One of two tied blades in a folding bark knife. Datum: the pivot axis, x along the edge toward the tang, y toward the edge.

The tang turns on a 3.45 mm pin in a 2.2 mm slot. Open, the edge rises 5° from the handle toward the point; shut is 170° on. A spring presses the tang from below, 4.55 mm under the pivot at both rests, and can yield to 5.5 mm. Its nose is the open stop: a face square to the handle's back, 5.5 mm ahead of the pivot.

Shut, the blade rests on the spring 15 mm behind the pivot and 4.15 mm below it. The edge stays 0.5 mm off the slot floor, 2.4 mm below the pivot from 34.5 mm back. Keep within 80 mm of the pivot.

An M3 rod at (-63, -8.5) ties the blades, with 5.5 mm nuts on both faces.

Edge: 45 mm or more, honed daily. Load: 75 N at mid edge. 2,000 yearly.

Daily honing by hand decides the steel: O1, laser-cut soft, hardened to about 59 HRC, then ground. It needs oil against rust.

The tang is 2.1 mm thick, to run in the slot with little play. Ahead of it the blade is 1.6 mm, so it enters bark easily and has 0.3 mm of room each side when shut. The 54 mm edge has a 4° flat grind and a 15° hone a side. The grind stops short of the nuts, which bear on flat metal in a 5 mm radius hump.

Two flats lie 4.3 mm from the pivot, and the rounded corner at the end of each bears on the spring at rest. The 5.5 mm radius between them lifts the spring, and that makes the detent. The shoulder is cut 5° off square to the edge, so it meets the stop face flat.

A kick stands 0.95 mm beyond the edge line and lands on the spring first, which keeps the edge off the floor. A nail nick 0.6 mm deep near the spine serves for opening.

The part in FreeCAD (millimetres):

```python
"""Near blade."""

import FreeCAD as App
import Part
from FreeCAD import Vector
from math import asin, atan2, cos, hypot, radians, sin, sqrt, tan

PIVOT = (5.5, 8)
PIVOT_HOLE = 3.5
RISE = 5  # degrees by which the open edge rises toward the point
TANG_T, BLADE_T = 2.1, 1.6
POINT_X, HEEL_X, PLUNGE_X, EDGE_Y = -73.5, -19.5, -16, 4.5
CHOIL, CHOIL_R = (-16.3, 3.2), 0.8
KICK, KICK_R, KICK_FOOT_X, KICK_FOOT_R = (-15, 5.5), 0.6, -6, 20
TANG_HALF, CAM_R, CAM_CORNER_R, NOTCH_R = 4.3, 5.5, 1, 0.8  # the cam that lifts the spring
SPINE_Y, SPINE_TAPER = -8.2, 2  # at the shoulder; degrees
ROD, ROD_HOLE, HUMP_R, HUMP_FOOT_R = (-63, -8.5), 3.2, 5, 1.5
GRIND_ANGLE, HONE_ANGLE, LAND = 4, 15, 0.3  # degrees a side; what the flat grind leaves at the edge
NICK, NICK_DEPTH, NICK_SLOPE, NICK_CUTTER_D, NICK_CUTTER_W = (-47.5, -7.6), 0.6, 22, 80, 3


def blade_outline(stock=0):
    """stock is left on the kick, the cam and the shoulder."""
    half, cam_r = TANG_HALF + stock, CAM_R + stock
    cam_x = sqrt(cam_r**2 - half**2)
    cam_top, cam_bottom, kick_foot = (cam_x, half), (cam_x, -half), (KICK_FOOT_X, half)
    kick = (KICK[0], KICK[1] + stock)
    # The shoulder of the open blade stands square to the handle's back, against the nose of the spring
    notch, shoulder = [((stock - PIVOT[0]) / cos(radians(RISE)) - y * tan(radians(RISE)), y) for y in (-half, SPINE_Y)]
    point = (POINT_X, EDGE_Y)
    to_rod = (ROD[0] - POINT_X, ROD[1] - EDGE_Y)
    slant = asin(HUMP_R / hypot(*to_rod))  # the slanted end runs into the hump at a tangent
    slant_l, slant_dir = hypot(*to_rod) * cos(slant), atan2(to_rod[1], to_rod[0]) - slant
    slant_end = (POINT_X + slant_l * cos(slant_dir), EDGE_Y + slant_l * sin(slant_dir))
    # The spine meets the hump on the side of the shoulder
    taper = radians(SPINE_TAPER)
    spine_y = SPINE_Y - (shoulder[0] - ROD[0]) * tan(taper)  # below the rod
    foot_dir = taper - asin((ROD[1] - spine_y) * cos(taper) / HUMP_R)
    hump_foot = (ROD[0] + HUMP_R * cos(foot_dir), ROD[1] + HUMP_R * sin(foot_dir))

    def vec(p):
        return Vector(p[0], p[1], -TANG_T / 2)

    front = [cam_top, kick_foot, kick, CHOIL, (HEEL_X, EDGE_Y), point, slant_end]
    back = [hump_foot, shoulder, notch, cam_bottom]
    hump = Part.Arc(vec(slant_end), vec((ROD[0], ROD[1] - HUMP_R)), vec(hump_foot)).toShape()
    cam = Part.Arc(vec(cam_bottom), vec((cam_r, 0)), vec(cam_top)).toShape()
    wire = Part.Wire(
        Part.makePolygon([vec(p) for p in front]).Edges + [hump]
        + Part.makePolygon([vec(p) for p in back]).Edges + [cam]
    )
    outline = Part.Face(wire).extrude(Vector(0, 0, TANG_T))
    for at, r in [(cam_top, CAM_CORNER_R), (cam_bottom, CAM_CORNER_R), (notch, NOTCH_R), (kick_foot, KICK_FOOT_R),
                  (kick, KICK_R), (CHOIL, CHOIL_R), (hump_foot, HUMP_FOOT_R)]:
        corner = min(outline.Edges, key=lambda e: e.CenterOfMass.distanceToPoint(Vector(at[0], at[1], 0)))
        outline = outline.makeFillet(r, [corner])
    return outline


def nick_plane():
    """The wall of the nail nick, from the face of the blade: x along the spine, y out of the blade, z toward the edge."""
    slope, taper = radians(NICK_SLOPE), radians(SPINE_TAPER)
    x_dir = Vector(-cos(taper), -sin(taper), 0)
    normal = Vector(-sin(taper) * cos(slope), cos(taper) * cos(slope), sin(slope))
    return App.Placement(
        Vector(NICK[0], NICK[1], BLADE_T / 2),
        App.Rotation(x_dir, normal.cross(x_dir), normal, "ZXY"),
    )


grind_h = (BLADE_T - LAND) / 2 / tan(radians(GRIND_ANGLE))
hone_h = LAND / 2 / (tan(radians(HONE_ANGLE)) - tan(radians(GRIND_ANGLE)))
below, above = ROD[1] - HUMP_R - 1, EDGE_Y + 1

# honed bevel, flat grind, and the flat that the nuts bear on
side = [(EDGE_Y, 0), (EDGE_Y - hone_h, hone_h * tan(radians(HONE_ANGLE))), (EDGE_Y - grind_h, BLADE_T / 2),
        (below, BLADE_T / 2), (below, TANG_T), (above, TANG_T)]
profile = side + [(y, -z) for y, z in reversed(side[1:])] + side[:1]
grind = Part.Face(Part.makePolygon([Vector(PLUNGE_X, y, z) for y, z in profile])).extrude(Vector(POINT_X, 0, 0))

nick = Part.makeCylinder(NICK_CUTTER_D / 2, NICK_CUTTER_W, Vector(0, NICK_CUTTER_D / 2 - NICK_DEPTH, 0))
nick.Placement = nick_plane()

pivot_hole = Part.makeCylinder(PIVOT_HOLE / 2, 2 * TANG_T, Vector(0, 0, -TANG_T))
rod_hole = Part.makeCylinder(ROD_HOLE / 2, 2 * TANG_T, Vector(ROD[0], ROD[1], -TANG_T))

result = blade_outline().cut(grind).cut(pivot_hole).cut(rod_hole).cut(nick).removeSplitter()
Part.show(result)
```
